Please design the arm that turns an excavator's travel lever. It sits on a motor-driven shaft and pushes an 18.8 mm round pin on the lever. The pin's centre wanders between 50 and 120 mm from the shaft's axis, so it must slide freely.

Datum is the shaft's end face; outwards is positive. The shaft end is 21.98 mm across. On a 16 mm circle it has three M3 threads, 7.5 mm deep, and midway between them three 3 mm dowels that stand out 5 mm. A fixed housing face lies at -4 mm. The pin covers 0 to 15 mm.

The drive gives 9.8 N m. A person may push the pin with 250 N at its outermost place. The arm swings down to 15 degrees below level, and the floor is 56 mm below the axis. Mud and grit get everywhere. The same arm must fit the shaft at each third of a turn. 200 a year.

A sliding pin asks for a slot: 19 mm wide, it lets the pin's centre run from 46 to 123.5 mm. The arm is 27 mm wide and 10 mm thick, so two rails of 4 x 10 mm remain. With 250 N at the slot's end, each bends with 125 N x 38.75 mm / 25.8 mm³ = 188 MPa, plus about 11 MPa of pull. That suits 7075-T6, milled from plate and hard anodised against the pin's wear.

At the lowest angle the rounded tip clears the floor by 10.5 mm.

The hub is 31 mm across. A recess 22 mm wide and 2 mm deep centres it on the shaft, and its rim stays 2 mm off the housing. One dowel fits a short radial slot and sets the angle. The other two have 3.1 mm holes and help only under overload, so the pattern doesn't bind at any third of a turn. Three counterbores sink the screw heads, and 1.6 mm holes vent the dowel holes. A hard anodised coat of 0.05 mm would narrow the recess and the radial slot by about 0.05 mm, and they have only 0.02 mm of play, so both are masked.

CAD program (CadQuery, mm):

```python
"""Crank arm. The hub's outer face lies on z = 0, and the arm points along x. z runs inwards, and the shaft's end face seats at z = 17. It fits the shaft each third of a turn."""

import math
import cadquery as cq

CLEAR = {2.5: 2.9, 3: 3.4, 4: 4.5, 5: 5.5}
LEAD = 0.4  # lead-in of the recess
FIT_PLAY = 0.02
HUB_D = 31
HUB_L = 19
ARM_W, ARM_T, ARM_COVE, ARM_BLEND = 27, 10, 4, 7
ARM_EDGE, ARM_EDGE_FROM = 0.5, 21.5  # chamfer round hub, slot and flanks; on the flanks it starts clear of the cove
ARM_SLOT_W, ARM_SLOT_FROM, ARM_SLOT_TO = 19, 46, 123.5
HUB_PCD, HUB_HOLE, HUB_BORE_D, HUB_BORE_DEEP, HUB_VENT = 16, 7, 6.2, 3.3, 1.6
HUB_RECESS = 2
HUB_DOWEL_D = 3
HUB_DOWEL_DEEP = 6
HUB_DOWEL_HOLE, HUB_SLOT_TRAVEL = 3.1, 0.6  # the recess centres the arm and one slot clocks it; two loose dowels take overloads
LAND_D = 22


def polar(r, degrees):
    return r * math.cos(math.radians(degrees)), r * math.sin(math.radians(degrees))


def turned(outline):
    """A solid of revolution about z, from (diameter, z) round its half section."""
    points = [(d / 2, z) for d, z in outline]
    return cq.Workplane("XZ").polyline(points).close().revolve(360, (0, 0), (0, 1))


def flank_chamfers():
    """The slivers that come off the four long edges of the arm and round its tip."""
    flanks = (
        cq.Workplane("XY", origin=(0, 0, HUB_L / 2))
        .moveTo(ARM_EDGE_FROM, ARM_W / 2)
        .lineTo(ARM_SLOT_TO, ARM_W / 2)
        .threePointArc((ARM_SLOT_TO + ARM_W / 2, 0), (ARM_SLOT_TO, -ARM_W / 2))
        .lineTo(ARM_EDGE_FROM, -ARM_W / 2)
    )
    return (
        cq.Workplane("YZ", origin=(ARM_EDGE_FROM, 0, 0))
        .pushPoints([(ARM_W / 2, (HUB_L + way * ARM_T) / 2) for way in (-1, 1)])
        .polygon(4, 2 * ARM_EDGE)
        .sweep(flanks)
    )


HUB_SCREWS = [polar(HUB_PCD / 2, angle) for angle in (60, 180, 300)]  # from the arm's line
HUB_DOWELS = [polar(HUB_PCD / 2, angle) for angle in (0, 120, 240)]

step, reach = (HUB_L - ARM_T) / 2, ARM_SLOT_TO + ARM_W

arm = (
    cq.Workplane("XY")
    .circle(HUB_D / 2)
    .extrude(HUB_L)
    .union(
        cq.Workplane("XY")
        .center(ARM_SLOT_TO / 2, 0)
        .slot2D(ARM_SLOT_TO + ARM_W, ARM_W)
        .extrude(HUB_L)
    )
    .edges("|Z")
    .filter(lambda e: 1 < e.Center().x < HUB_D / 2)
    .fillet(ARM_BLEND)
)

relief = (
    cq.Sketch()
    .push([((HUB_D + reach) / 2, step - HUB_L / 2), ((HUB_D + reach) / 2, HUB_L - step + HUB_L / 2)])
    .rect(reach, HUB_L)
    .reset()
    .vertices("<X")
    .fillet(ARM_COVE)
) if False else None

for z, way in ((step, -1), (HUB_L - step, 1)):
    relief = (
        cq.Workplane("XZ")
        .moveTo(HUB_D / 2 + ARM_COVE, z)
        .lineTo(HUB_D / 2 + reach, z)
        .lineTo(HUB_D / 2 + reach, z + way * HUB_L)
        .lineTo(HUB_D / 2, z + way * HUB_L)
        .lineTo(HUB_D / 2, z + way * ARM_COVE)
        .threePointArc(
            (
                HUB_D / 2 + ARM_COVE * (1 - math.sqrt(0.5)),
                z + way * ARM_COVE * (1 - math.sqrt(0.5)),
            ),
            (HUB_D / 2 + ARM_COVE, z),
        )
        .close()
        .revolve(360, (0, 0), (0, 1))
    )
    arm = arm.cut(relief)

slot = (
    cq.Workplane("XY")
    .center((ARM_SLOT_FROM + ARM_SLOT_TO) / 2, 0)
    .slot2D(ARM_SLOT_TO - ARM_SLOT_FROM + ARM_SLOT_W, ARM_SLOT_W)
    .extrude(HUB_L)
)
around_slot = cq.selectors.BoxSelector(
    (ARM_SLOT_FROM - ARM_SLOT_W / 2 - 1, -ARM_SLOT_W / 2 - 1, 0),
    (ARM_SLOT_TO + ARM_SLOT_W / 2 + 1, ARM_SLOT_W / 2 + 1, HUB_L),
    boundingbox=True,
)
arm = (
    arm.cut(slot)
    .edges(around_slot)
    .filter(lambda e: e.BoundingBox().zlen < ARM_T / 2)
    .chamfer(ARM_EDGE)
    .cut(flank_chamfers())
)

for z, way in ((0, 1), (HUB_L, -1)):
    arm = arm.cut(turned([(HUB_D - 2 * ARM_EDGE, z), (HUB_D + 2 * ARM_EDGE, z), (HUB_D + 2 * ARM_EDGE, z + 2 * way * ARM_EDGE)]))

arm = (
    arm.cut(cq.Workplane("XY").circle(HUB_HOLE / 2).extrude(HUB_L))
    .cut(cq.Workplane("XY").pushPoints(HUB_DOWELS).circle(HUB_VENT / 2).extrude(HUB_L))
    .faces("<Z")
    .workplane(origin=(0, 0, 0))
    .pushPoints(HUB_SCREWS)
    .cboreHole(CLEAR[3], HUB_BORE_D, HUB_BORE_DEEP)
)

seat = HUB_L - HUB_RECESS
seat_plane = cq.Workplane("XY", origin=(0, 0, seat))
arm = (
    arm.cut(turned([(0, seat), (LAND_D, seat), (LAND_D, HUB_L - LEAD), (LAND_D + 2 * LEAD, HUB_L), (0, HUB_L)]))
    .cut(
        seat_plane.pushPoints(HUB_DOWELS[:1])
        .slot2D(HUB_SLOT_TRAVEL + HUB_DOWEL_D + FIT_PLAY, HUB_DOWEL_D + FIT_PLAY)
        .extrude(-HUB_DOWEL_DEEP)
    )
    .cut(seat_plane.pushPoints(HUB_DOWELS[1:]).circle(HUB_DOWEL_HOLE / 2).extrude(-HUB_DOWEL_DEEP))
)

result = arm
```
